White light from a flash lamp must reach a monochromator's entrance slit without flooding the rest of the optics. A mirror turns it 90° on the way. Design the screen round that mirror.

Datum: mirror centre in plan, x away from the slit, y away from the lamp; heights above the base.

- Lamp snout: nose 14 mm across, 7 mm bore, ending at y = -24, axis 29 mm high.
- Slit block: flat face at x = -39.5, y = -33 to 33. The light leaves through it.
- Mirror post: 36 x 10 mm, front face 12 mm behind the mirror's centre, at 45° to both beams. The mirror's cell reaches 43.5 mm high.
- Two M4 pillars, 45 mm high, at (-30, 21) and (20, -15).
- A motor hangs above, underside at 55 mm.
- Free to x = 48 and y = 41.
- No load but its own weight; 15 to 35 C.
- 1,000 instruments a year, one in each.

Two sides of this space are already closed, one by the slit block and one by the mirror's post. The screen only adds a roof and three walls, folded from one piece of 1 mm aluminium. It is laser-cut and anodised black all over, to absorb what strikes it.

The roof rests on the pillars, with its underside 45 mm high. That clears the mirror's cell by 1.5 mm and leaves 9 mm under the motor for the screw heads. A notch lets the post stand in the corner with 0.5 mm round it, and the open side ends 0.3 mm from the slit block.

The wall toward the lamp stands 0.5 mm beyond the snout. Its hole is 9 mm across: wider than the 7 mm bore, so it does not clip the beam, and narrower than the 14 mm nose, which covers it.

The walls end 0.3 mm above the base, so the pillars alone carry the house. Where two walls meet, about 1.4 mm stays open between the folds. The two walls that end beside the post stop about 1.8 mm short of it, which leaves a slot as high as the wall on each side. I accept these leaks, as black surfaces surround them; their effect is to be tested.

CAD program (build123d, mm):

```python
"""Lamp house. Shuts in the white light between the snout and the entrance slit; the slit block and the fold post close its open sides.
The mirror's centre in plan is at x = 126, y = 637; z = 0 is the top of the roof, 46 mm above the base."""

from math import cos, radians, sin
from build123d import *

CUT = Mode.SUBTRACT
UP, DOWN = (Align.CENTER, Align.CENTER, Align.MIN), (Align.CENTER, Align.CENTER, Align.MAX)
CLEAR = {2: 2.4, 3: 3.4, 4: 4.5}


def ring_of(radius, count, start=90):
    return [(radius * cos(radians(start + 360 * k / count)), radius * sin(radians(start + 360 * k / count))) for k in range(count)]


GAP = 0.3
BASE_TOP = 36
FOCAL, SLIT_X, AXIS_Y, MIDDLE_Z, STAGE, OFFSET = 180, 72, 637, 120, 30, 25
GRATING_X, RELAY_X, BEAM_X = SLIT_X - 0.4 * FOCAL, SLIT_X + FOCAL / 2, SLIT_X + 0.3 * FOCAL
COLLIMATOR_X = SLIT_X - FOCAL - 0.8  # off the axis, the slits come to focus a little further away
STAGE_Z = (MIDDLE_Z - STAGE, MIDDLE_Z + STAGE)
ENTRANCE_Z = STAGE_Z[0] - OFFSET
LARGE = dict(d=50, t=8, floor=9, gap=2.5, bore=14, screw=16, pull=ring_of(20, 3, 270), push=ring_of(20, 3, 290))
SMALL = dict(d=25, t=5, floor=6, gap=1, bore=7, screw=12, pull=ring_of(10.5, 3, 270), push=ring_of(10.5, 3, 310))
SPLITTER = dict(SMALL, d=38, t=2, pull=[(0, -14), (-9, 13), (9, 13)], push=[(0, -22), (-13, 19), (13, 19)])
MOUNT_T = 10
OVERRUN = 0.5  # the drive scans through zero order, whose peak is the wavelength datum
DRIVE_Y = AXIS_Y - 79
GUIDE_L = 82
RAIL_L = 66
BAFFLE_T = 1
HOUSE, HOUSE_TOP, HOUSE_FEET = (SLIT_X + 14.8, 156, 613.5, 668), BASE_TOP + 45 + BAFFLE_T, [(96, 658), (146, 622)]
POST_T = 18
DOCK_T = 16
PAD_Z = 235
BEAM_Y = (90, 180)  # sample, reference


def upright(x, y, heading):
    """A vertical face that looks toward the heading; its y is the height above the bench."""
    a = radians(heading)
    return Plane((x, y, 0), (-sin(a), cos(a), 0), (cos(a), sin(a), 0))


def behind(mirror, x, y, heading):
    """The face of the post that carries a mirror in its cell."""
    return upright(x, y, heading).offset(-mirror["t"] - mirror["floor"] - mirror["gap"])


POST = {"collimator": (58, MOUNT_T, 178, 40), "relay": (36, MOUNT_T, 138, 24), "fold": (36, MOUNT_T, 191, 24), "lamp": (44, 8, 87, 30),
        "motor": (62, 8, 84, 30), "slit": (RAIL_L, 14, 184, 48), "latch": (34, POST_T, 172, 22), "dock": (30, DOCK_T, PAD_Z + 8, 18),
        "splitter": (40, MOUNT_T, 203, 24), "mirror": (48, MOUNT_T, 203, 32)}
FACE = {"collimator": behind(LARGE, COLLIMATOR_X, AXIS_Y, 0), "relay": behind(SMALL, RELAY_X, AXIS_Y, 180),
        "fold": behind(SMALL, BEAM_X, AXIS_Y, 225), "lamp": upright(BEAM_X, AXIS_Y - 0.3 * FOCAL, 90),
        "motor": upright(GRATING_X - 2 + OVERRUN - GUIDE_L, DRIVE_Y + 9, 0), "slit": upright(SLIT_X + 0.5, AXIS_Y, 180),
        "splitter": behind(SPLITTER, BEAM_X, BEAM_Y[1], 135), "mirror": behind(LARGE, BEAM_X, BEAM_Y[0], 135)}


def at(points, z=0, plane=Plane.XY, flip=False):
    """Places on a plane, looking along its normal or against it."""
    return [plane.location * Location((x, y, z), (180 * flip, 0, 0)) for x, y in points]


def aim(point, way):
    return Plane(point, z_dir=way).location


def disc(d, z0, z1, points=((0, 0),), mode=Mode.ADD):
    with Locations(*at(points, z0)):
        Cylinder(d / 2, z1 - z0, align=UP, mode=mode)


def drill(places, d, depth):
    with Locations(*places):
        Cylinder(d / 2, depth, align=DOWN, mode=CUT)


def outline(*corners):
    """A face from corners (x, y) or (x, y, radius)."""
    with BuildSketch(mode=Mode.PRIVATE) as sketch:
        Polygon(*[c[:2] for c in corners], align=None)
        for x, y, r in (c for c in corners if c[2:] and c[2]):
            fillet(sketch.vertices().sort_by_distance((x, y, 0))[0], r)
    return sketch.face()


def prism(face, z0, z1, taper=0, mode=Mode.ADD):
    """The face, drawn from z0 to z1 and narrowing by the taper."""
    face = face if (face.normal_at().Z > 0) == (z1 > z0) else -face
    return extrude(Pos(0, 0, z0) * face, abs(z1 - z0), taper=taper, mode=mode)


def flange(a, b, high, t):
    """A flange folded up at the edge a-b of a sheet that lies to the left of it; inner radius t."""
    a, along = Vector(a), Vector(b) - Vector(a)
    out = along.normalized().cross(Vector(0, 0, 1))
    with BuildSketch(Plane(a, out, -along), mode=Mode.PRIVATE) as section:
        with Locations((0, 2 * t)):
            Circle(2 * t)
            Circle(t, mode=CUT)
        Rectangle(2 * t, 2 * t, align=Align.MIN, mode=Mode.INTERSECT)
        with Locations((t, 2 * t)):
            Rectangle(t, high - 2 * t, align=Align.MIN)
    extrude(section.sketch, along.length, dir=along.normalized())


t, (w, deep, *_) = BAFFLE_T, POST["fold"]
x0, x1, y0, y1 = HOUSE[0], HOUSE[1] - 2 * t, HOUSE[2] + 2 * t, HOUSE[3] - 2 * t
a, b, c, d = [tuple(FACE["fold"].from_local_coords((s * (w / 2 + 0.5), 0, z)))[:2] for s, z in ((1, 2 - deep), (1, 0.5), (-1, 0.5), (-1, -deep))]
with BuildPart() as house:
    prism(outline((x0, y0), (x1, y0), (x1, a[1]), a, b, c, d, (d[0], y1), (x0, y1)), 0, t)
    for p, q in (((x0, y0), (x1, y0)), ((x1, y0), (x1, a[1])), ((d[0], y1), (x0, y1))):
        flange(p, q, HOUSE_TOP - BASE_TOP - GAP, t)
    disc(CLEAR[4], 0, t, HOUSE_FEET, CUT)
    drill([aim((BEAM_X, HOUSE[2], HOUSE_TOP - ENTRANCE_Z), (0, -1, 0))], 9, t)
    mirror(about=Plane.XY, mode=Mode.REPLACE)

result = house.part
```
